This lid closes the label side of a cast network module, clamps its circuit board and takes heat from a chip. Sizes in mm: x from the module's front face, y from the middle, z up from a datum 2.95 below the label face.

- Frame: 13.55 wide, seam at z 3.95, inner walls at y ±6.0. A front wall, z 2.95 to 3.65, ends at x 18; the opening behind it is 11.7 wide. The rear is at x 64.5; from x 61 the label face and the seam rise 0.4 per mm. From x 63.3 the side walls reach down to the label face.
- Wall notches at x 25.4: 8.3 wide at the seam, 6.2 at z 6.
- One M1.6 screw at x 51.2 into a 3.3 boss ending at z 6.2.
- Board underside z 8.25, clamped around its 3.4 hole.
- Chip 7 x 7 at x 40, face z 7.35, 1 W, under a 2 thick pad wanting 10 to 25% squeeze.
- Two side springs at x 25.4, 8.3 long, need backing at y ±5.81 up to the board.
- 200,000 a year, case up to 70 °C.

One screw has to hold the lid, clamp the board and squeeze the pad. A front hook reaches 1.1 mm behind the frame's wall, and its wedge draws that end in without play. The screw does the rest.

The screw pillar stops at z 6.1, 0.1 mm short of the boss. The force therefore goes through two horns that reach the board at z 8.25.

A pedestal rises to z 5.75. This leaves 1.6 mm for the 2 mm pad, a squeeze of 20%.

Die-cast zinc, nickel plated, suits the 1 mm plate with its many uprights. All of them rise in one direction, so the die only opens and shuts.

Tapered tabs fill the wall notches with 0.1 mm of play. Beside them, ribs back the springs, and a 0.35 mm chamfer leads each rib in behind the spring's feet.

CAD program (FreeCAD, mm):

```python
"""Cover."""

import math

import FreeCAD as App
import Part
from FreeCAD import Vector

SIDES = (-1, 1)
DRAFT = 0.6
GAP, PLAY = 0.05, 0.1
HALF = 13.55 / 2
BELLY = 11.5
LABEL = BELLY - 8.55
STOP_X = 17
REAR = STOP_X + 47.5
BAY_X, BAY_HALF = REAR - 10.4, 11.9 / 2
GUARD_FOOT = REAR - 0.1
KNEE_X, KNEE_SLOPE = 61, 0.4
WALL, FILLET = 0.7, 0.3
THROAT_Z = LABEL + WALL
BULKHEAD_X = BAY_X - 0.9
COVER_X, COVER_END, COVER_T = 18, 63.3, 1
SEAM = LABEL + COVER_T
WINDOW_X = 25.4
WINDOW_L = 6.2
WINDOW_Z = 6
TAB_FLARE = 1.05
HOOK_L, HOOK_HALF = 1.1, 5.75
RIB_HALF, RIB_Y, RIB_LEAD, LAP_H = 4.5, 5.85, 0.35, 1.2
SCREW_X = BULKHEAD_X - 2
BOSS_Z = 6.2
PILLAR_D, PILLAR_BORE, PILLAR_HOLE, SCREW_Z = 4.9, 3.6, 1.8, 5.4
HORN_HALF, HORN_Y = 1.1, (1.8, 2.5)
BOARD_T, BOARD_Z = 1, BELLY - 2.25
BOARD_LOW = BOARD_Z - BOARD_T
PHY_X, PHY_W, PHY_H = 40, 7, 0.9
PAD_T = 2
PAD_SQUEEZE = 0.4


def both(half):
    return -half, half


def block(x, y, z):
    """A box between two x, two y and two z."""
    size = [abs(b - a) for a, b in (x, y, z)]
    return Part.makeBox(*size, Vector(min(x), min(y), min(z)))


def upward(x, y, z):
    """A box that narrows by the draft as it rises."""
    a, b, h = abs(x[1] - x[0]) / 2, abs(y[1] - y[0]) / 2, z[1] - z[0]
    inset = h * math.tan(math.radians(DRAFT))
    # A wedge narrows along y, so it is turned to stand on z
    wedge = Part.makeWedge(-a, 0, -b, inset - b, inset - a, a, h, b, b - inset, a - inset)
    wedge.rotate(Vector(0, 0, 0), Vector(1, 0, 0), 90)
    wedge.translate(Vector(sum(x) / 2, sum(y) / 2, z[0]))
    return wedge


def across(points, y):
    """An outline in x and z, from one y to the other."""
    corners = [Vector(px, min(y), pz) for px, pz in points]
    face = Part.Face(Part.makePolygon(corners + corners[:1]))
    return face.extrude(Vector(0, abs(y[1] - y[0]), 0))


def stud(x, y, d, z, draft=0):
    """A cylinder from one z to the other, d across at the first."""
    foot, h = Vector(x, y, z[0]), z[1] - z[0]
    if not draft:
        return Part.makeCylinder(d / 2, h, foot)
    return Part.makeCone(d / 2, d / 2 - h * math.tan(math.radians(draft)), h, foot)


def knee(x):
    """Height of the label face where it slopes toward the rear."""
    return LABEL + (x - KNEE_X) * KNEE_SLOPE


def plate(end, half):
    return across([(COVER_X + PLAY, LABEL), (KNEE_X, LABEL), (end, knee(end)), (end, knee(end) + COVER_T), (KNEE_X, SEAM), (COVER_X + PLAY, SEAM)], both(half))


def tab_outline(gap):
    half = WINDOW_L / 2 - gap
    return [(WINDOW_X - half - TAB_FLARE, SEAM), (WINDOW_X + half + TAB_FLARE, SEAM), (WINDOW_X + half, WINDOW_Z), (WINDOW_X - half, WINDOW_Z)]


cover = plate(COVER_END - PLAY, HALF).fuse(plate(GUARD_FOOT, BAY_HALF - GAP))

# Pedestal for the thermal pad, screw pillar and bulkhead
half = PHY_W / 2 + 0.2
cover = cover.fuse(upward((PHY_X - half, PHY_X + half), both(half), (SEAM, BOARD_LOW - PHY_H - PAD_T + PAD_SQUEEZE)))
cover = cover.fuse(stud(SCREW_X, 0, PILLAR_D, (SEAM, BOSS_Z - PLAY), draft=1)).removeSplitter()
feet = App.BoundBox(
    PHY_X - half - 1, -half - 1, SEAM - GAP,
    SCREW_X + PILLAR_D, half + 1, SEAM + GAP,
)
cover = cover.makeFillet(FILLET, [e for e in cover.Edges if feet.isInside(e.BoundBox)])
cover = cover.fuse(upward((BULKHEAD_X, BAY_X), both(RIB_Y), (SEAM, BOARD_LOW - 3 * PLAY)))

# The hook centres the front end, and its wedge draws it up to the seam, behind the frame's front wall
tip, root, top = COVER_X - HOOK_L, COVER_X + HOOK_L, THROAT_Z + PLAY + WALL
cover = cover.fuse(across([(tip, THROAT_Z + PLAY), (COVER_X - HOOK_L / 2, THROAT_Z), (root, THROAT_Z), (root, top), (tip, top)], both(HOOK_HALF)))

for s in SIDES:
    cover = cover.fuse(across(tab_outline(PLAY), (s * (RIB_Y - 0.25), s * HALF)))
    # The pillar stops short of the base's boss, so that its two horns clamp the board
    cover = cover.fuse(upward((SCREW_X - HORN_HALF, SCREW_X + HORN_HALF), (s * HORN_Y[0], s * HORN_Y[1]), (SEAM, BOARD_LOW)))
    # A lap behind the seam rises to a rib that backs the spring and the board; its chamfer leads in behind the spring's feet
    cover = cover.fuse(block((COVER_X + HOOK_L, BAY_X), (s * (RIB_Y - WALL), s * RIB_Y), (SEAM, SEAM + LAP_H)))
    rib = upward((WINDOW_X - RIB_HALF, WINDOW_X + RIB_HALF), (s * (RIB_Y - WALL), s * RIB_Y), (SEAM, BOARD_LOW - GAP))
    outer_top = max(rib.Edges, key=lambda e: e.CenterOfMass.z + s * e.CenterOfMass.y)
    cover = cover.fuse(rib.makeChamfer(RIB_LEAD, [outer_top]))

cover = cover.cut(stud(SCREW_X, 0, PILLAR_BORE, (LABEL, SCREW_Z), draft=2))
cover = cover.cut(stud(SCREW_X, 0, PILLAR_HOLE, (LABEL, BOSS_Z)))

result = cover.removeSplitter()
Part.show(result)
```
